- Lines an arm opening in the front of a sandblast cabinet and holds a long rubber glove, dust-tight.
- Datum: the opening's centre, on the panel's outer face.
- Panel: 1.2 mm steel with a 187 mm hole. Six holes for M4 screws lie on a 207 mm circle, the first level with the centre. The panel is flat for 120 mm around the centre.
- Sealing ring: rubber, 185 mm inside, 230 mm outside and 2 mm thick, between this part and the panel.
- Glove: cuff for 185 mm, 1.5 mm thick, pushed on from inside the cabinet.
- Band clamp: 10 mm wide, closes from 190 to 170 mm. Its middle sits 28 mm behind the datum.
- The user's arms pull and twist the glove all day. They need at least 170 mm of clear bore, without sharp edges.
- Two per cabinet: 6,000 a year.

An arm that pulls back drags the glove toward the end of its spigot, so the clamp needs something to stop it. I give the spigot a groove 12 mm wide and 1.5 mm deep. The band closes to about 184 mm in it, while the cuff measures some 187 mm over the bead behind. The band cannot slide off.

The shape suits injection moulding in PP: flange, spigot and screw bosses in one piece. Two slides in the mould form the groove, which a plain two-part mould could not release.

The bore tapers from about 180 mm at the front to 176 mm at the rear. This gives the core its draft and also leaves about 1.9 mm of wall under the groove.

The arm rubs on the spigot's rear end, and the glove folds over it when it is pulled back. Square edges there would miss the need for no sharp edges, so I round both the inner and the outer one to 1.5 mm. The end is 3.9 mm thick, which leaves about 0.9 mm flat between them.

The flange is 230 mm across, to cover the sealing ring, and 11 mm high with rounded edges for the arm. It is hollow behind, with 2.5 mm walls, so it does not sink. Six bosses carry the screws' force straight to the sealing ring.

CAD program (CadQuery, mm):

```python
"""Glove ring. z = 0 is the flange's rear face, 1.7 mm in front of the datum, on the squeezed sealing ring; +z points out of the cabinet."""

import cadquery as cq

CLEAR = {4: 4.5, 5: 6, 6: 7.5}  # clearance holes by screw size; this part uses M4
RING_D, RING_BORE, RING_H, RING_WALL, RING_PCD = 230, 180, 11, 2.5, 207
RING_BOLTS = cq.Workplane("XY").polarArray(RING_PCD / 2, 0, 360, 6)
SPIGOT_L = 42
RING_GAP = 1.7
GROOVE_AT, GROOVE_W, GROOVE_DEEP = 28, 12, 1.5  # the clamp draws the cuff into a groove, behind the spigot's end bead
SPIGOT_D = RING_BORE + 2 * RING_WALL


def groove(r):
    """Radius and depth behind the panel."""
    near, far = GROOVE_AT - GROOVE_W / 2, GROOVE_AT + GROOVE_W / 2
    return [(r, near - GROOVE_DEEP), (r - GROOVE_DEEP, near), (r - GROOVE_DEEP, far), (r, far + GROOVE_DEEP)]


r, bore, under = RING_D / 2, RING_BORE / 2, RING_H - RING_WALL
profile = [
    (bore + 0.2, RING_H),
    (r - 0.5, RING_H),
    (r, 0),
    (r - RING_WALL, 0),
    (r - RING_WALL - 0.4, under),
    (bore + RING_WALL + 0.2, under),
    (bore + RING_WALL, 0),
    *[(x, -y - RING_GAP) for x, y in groove(SPIGOT_D / 2 - 0.25)],
    (bore + RING_WALL - 0.4, -SPIGOT_L),
    (bore - 1.8, -SPIGOT_L),
]
section = (
    cq.Sketch()
    .polygon([*profile, profile[0]])
    .vertices(">Y")
    .fillet(4)
    .reset()
    .vertices(cq.selectors.BoxSelector((0, under - 0.1, -1), (r, under + 0.1, 1)))
    .fillet(1.5)
    .reset()
    .vertices("<Y")  # the spigot's rear end, where the arm rubs and the glove folds over
    .fillet(1.5)
    .reset()
)
port = cq.Workplane("XZ").placeSketch(section).revolve(360, (0, 0, 0), (0, 1, 0))

boss = cq.Solid.makeCone(4.3, 4.5, under)
hole = cq.Solid.makeCone(2.45, CLEAR[4] / 2, RING_H)
port = port.union(RING_BOLTS.eachpoint(boss)).cut(RING_BOLTS.eachpoint(hole))

result = port
```
